This part carries a servo motor that drives a robot's elbow by a toothed belt, and lets the belt be tensioned.

Datum: the motor's axis is the origin, v points up the arm, and the casting's pad is z = 0. The driven pulley's axis is at (-28, 233).
- Motor: 80 mm square, pilot 70 mm and 3 high, four holes for M5 on a 90 mm circle at 45°. Its flange is 8 mm thick, and its screws come from behind.
- Casting: a window 84 mm wide, through which the motor hangs, with a flat strip on each side. Four M5 threads at (±48, ±15). The pad, sunk 2 mm with 25 mm corners, runs to u = ±55.5, and from v = -42 to 44. Below v = -38 the casting slopes away under it, so that end has no wall between the corners.
- Travel: 2 mm toward the driven pulley to slip the belt on, 1 mm away to tension it.
- Belt pull: about 260 N at peak, 31 mm outside the pad. The motor weighs 2.9 kg.
- Dry room, under a cover.
- 800 a year.

A flat plate across the window does it all, so I cut it by laser from S235 sheet and zinc plate it.

The motor's screws come from behind, so the plate itself must hold their threads. At 6 mm thick it gives an M5 1.2 diameters of thread, enough in steel without nuts.

The fixing holes are slots, 5.5 mm wide and ±2 mm long along v. They give the full 2 mm toward the driven pulley, and the 1 mm away from it that the belt needs. The plate's corners are 26 mm, to clear the pad's over the whole travel: at 24 mm they would meet them after 0.87 mm on the way out. Washers bridge the slots.

The pilot hole is 70.3 mm, cut by the same laser: the belt sets the motor's place, so a closer fit would gain nothing. The plate is 110 x 82 mm, to lie inside the pad.

The model, in FreeCAD:

```python
"""J3 motor plate."""

import math
import FreeCAD as App
import Part
from FreeCAD import Vector

CLEARANCE = {3: 3.4, 4: 4.5, 5: 5.5, 6: 6.6, 8: 9, 10: 11, 12: 13}


def polar(radius, angle):
    return (radius * math.cos(math.radians(angle)), radius * math.sin(math.radians(angle)))


def bolt_circle(diameter, count, start=0):
    return [polar(diameter / 2, start + 360 * k / count) for k in range(count)]


def corners(half_u, half_v):
    return [(a * half_u, b * half_v) for a, b in ((-1, -1), (1, -1), (1, 1), (-1, 1))]


def rounded_box(half_u, half_v, radius, thickness):
    box = Part.makeBox(2 * half_u, 2 * half_v, thickness, Vector(-half_u, -half_v, 0))
    upright = [e for e in box.Edges if e.BoundBox.ZLength > thickness / 2]
    return box.makeFillet(radius, upright)


def rod(place, diameter, start, end):
    """A round core."""
    return Part.makeCylinder(diameter / 2, end - start, Vector(*place, start))


def slot(place, d, along, start, end):
    """A slot along y; its end centres are that far from its place."""
    u, v = place
    r = d / 2
    low, high = v - along, v + along
    right = Part.LineSegment(Vector(u + r, low, start), Vector(u + r, high, start))
    top = Part.Arc(Vector(u + r, high, start), Vector(u, high + r, start), Vector(u - r, high, start))
    left = Part.LineSegment(Vector(u - r, high, start), Vector(u - r, low, start))
    bottom = Part.Arc(Vector(u - r, low, start), Vector(u, low - r, start), Vector(u + r, low, start))
    wire = Part.Wire([curve.toShape() for curve in (right, top, left, bottom)])
    return Part.Face(wire).extrude(Vector(0, 0, end - start))


def motor_plate(thickness, half_u, half_v, corner, pilot, circle, bolts, screw, along):
    """Slots let the motor slide, to tension its belt."""
    plate = rounded_box(half_u, half_v, corner, thickness)
    cuts = [slot(place, CLEARANCE[screw], along, -1, thickness + 1) for place in bolts]
    cuts.append(rod((0, 0), pilot + 0.3, -1, thickness + 1))
    # Motor screws
    cuts += [rod(place, 5, -1, thickness + 1) for place in bolt_circle(circle, 4, 45)]
    return plate.cut(cuts)


# Its corners are rounder than the pad's, and clear them over the belt's whole travel
result = motor_plate(6, 55, 41, 26, 70, 90, corners(48, 15), 5, 2)
Part.show(result)
```
